On a rail trolley, the right front leg is a soft aluminium bar with open grooves. A wheel's axle is clamped against its outer side, and something must stand between them.

Datum: the axle's axis, in the middle of the 30 × 30 mm leg.
- The axle is 12 mm thick here. Its 26 mm collar presses from outside, and the wheel loads it with up to 36 N m.
- The collar's seat must lie 18 mm outboard of the leg's middle.
- The groove in the outer side is 8.2 mm wide and takes M6 nuts.
- The leg ends 19.5 mm below the axis.
- A 4 mm thick block covers the leg's front up to 6.5 mm above the axis; keep clear of it.
- From there to at least 160 mm up, cuttings must stay out of the front and outer grooves.
- Rain and stones. 20 a year.

Without a plate, the collar would press on the two thin lips beside the groove. A 3 mm sheet of S235 bridges them and fills the space up to the collar's seat. It is laser-cut, bent once and powder-coated. The axle's hole, a 28 mm circle round it on the outer face, and the whole face that lies on the leg must be masked from the powder. A coat of 0.06 to 0.1 mm would narrow the 12.2 mm hole to 12.0 to 12.1 mm, and under the collar or against the leg it would creep and slacken the axle's clamping. Grease keeps rust off the bare steel, but the hole and its rim must stay clean until the axle is tight: the axle's thread passes through here, and grease would spoil its thread locker.

The axle passes through a 12.2 mm hole. Two M6 screws in the outer groove, 30.5 and 145.5 mm above the axis, hold the plate upright.

From 7.5 to 182.5 mm above the axis, the sheet folds round the front of the leg. This flange runs 7 mm past the leg's middle, so it covers the front groove, and it stiffens the sheet. It stands 1 mm off the leg, and starts 1 mm above the block.

Below that, only the flat side goes on down to the leg's foot. It is cut back to 11 mm ahead of the axis, clear of the block.

The model, in build123d:

```python
"""Right leg cheek."""

import math
from build123d import *

Z = Vector(0, 0, 1)
CLEAR = {3: 3.4, 4: 4.5, 5: 5.5, 6: 6.6, 8: 9, 10: 11}
HALF = 15
POST_FOOT = 48
TREAD_D = 135
AXLE_Z = TREAD_D / 2
CHEEK_T = 3
CHEEK_TOP = 250
BLOCK_STEP = 74
CHEEK_SCREW_ZS = (98, 213)


def at(point, z=Z, x=None):
    """A place: its origin, and where its z and x point."""
    return Location(Plane(origin=point, z_dir=z, x_dir=x))


def outline(points):
    """A face through corners (u, v), or (u, v, radius) where they are rounded."""
    spots, ends, edges = [Vector(*p[:2]) for p in points], [], []
    for i, (point, spot) in enumerate(zip(points, spots)):
        if len(point) < 3 or not point[2]:
            ends.append((spot, spot))
            continue
        back, on = (spots[i - 1] - spot).normalized(), (spots[(i + 1) % len(spots)] - spot).normalized()
        half = math.radians(back.get_angle(on)) / 2
        reach = point[2] / math.tan(half)
        crown = spot + (back + on).normalized() * (point[2] / math.sin(half) - point[2])
        ends.append((spot + back * reach, spot + on * reach))
        edges.append(Edge.make_three_point_arc(ends[-1][0], crown, ends[-1][1]))
    edges += [Edge.make_line(a[1], b[0]) for a, b in zip(ends, ends[1:] + ends[:1]) if (a[1] - b[0]).length > 1e-6]
    face = Face(Wire.combine(edges)[0])
    return face if face.normal_at().Z > 0 else -face


def rect(u, v, radius=0):
    """A rectangle: each of u and v is a centred size, or a pair (from, to)."""
    (u0, u1), (v0, v1) = (sorted(s) if isinstance(s, tuple) else (-s / 2, s / 2) for s in (u, v))
    return outline([(u0, v0, radius), (u1, v0, radius), (u1, v1, radius), (u0, v1, radius)])


def bent(points, t):
    """The section of a bent sheet that lies left of the line through points. Inside radius: t, or a point's third number."""
    spots = [Vector(*p[:2]) for p in points]
    lefts = [Z.cross(b - a).normalized() for a, b in zip(spots, spots[1:])]
    near, far = [], []
    for point, spot, a, b in zip(points, spots, lefts[:1] + lefts, lefts + lefts[-1:]):
        inside, turn = point[2] if len(point) > 2 else t, a.cross(b).Z
        radii = (0, 0) if abs(turn) < 1e-9 else (inside + t, inside) if turn > 0 else (inside, inside + t)
        across = spot + (a + b) * (t / (1 + a.dot(b)))
        near.append((spot.X, spot.Y, radii[0]))
        far.append((across.X, across.Y, radii[1]))
    return outline(near + far[::-1])


def pad(face, start, end, plane=Plane.XY, mode=Mode.ADD):
    """Extrudes a sketch on a plane between two coordinates of the axis that is square to it."""
    way = Vector(*(abs(c) for c in plane.z_dir))
    extrude((plane * face).moved(Location(way * min(start, end))), abs(end - start), dir=way, mode=mode)


def rods(d, spots, start, end, plane=Plane.XY, mode=Mode.ADD):
    """Cylinders at spots on a plane, between two coordinates of the axis that is square to it."""
    way = Vector(*(abs(c) for c in plane.z_dir))
    with Locations(*[at(plane.from_local_coords(spot) + way * (start + end) / 2, way) for spot in spots]):
        Cylinder(d / 2, abs(end - start), mode=mode)


def holes(d, spots, start, end, plane=Plane.XY):
    rods(d, spots, start, end, plane, Mode.SUBTRACT)


CENTRE = [(0, 0)]

with BuildPart() as piece:
    pad(bent([(HALF, HALF), (HALF, -HALF - 1), (-7, -HALF - 1)], CHEEK_T), BLOCK_STEP + 1 - AXLE_Z, CHEEK_TOP - AXLE_Z)
    pad(rect((HALF, HALF + CHEEK_T), (-11, HALF)), POST_FOOT - AXLE_Z, BLOCK_STEP + 1 - AXLE_Z)
    holes(12.2, CENTRE, HALF, HALF + CHEEK_T, Plane.YZ)
    holes(CLEAR[6], [(0, z - AXLE_Z) for z in CHEEK_SCREW_ZS], HALF, HALF + CHEEK_T, Plane.YZ)

result = piece.part
```
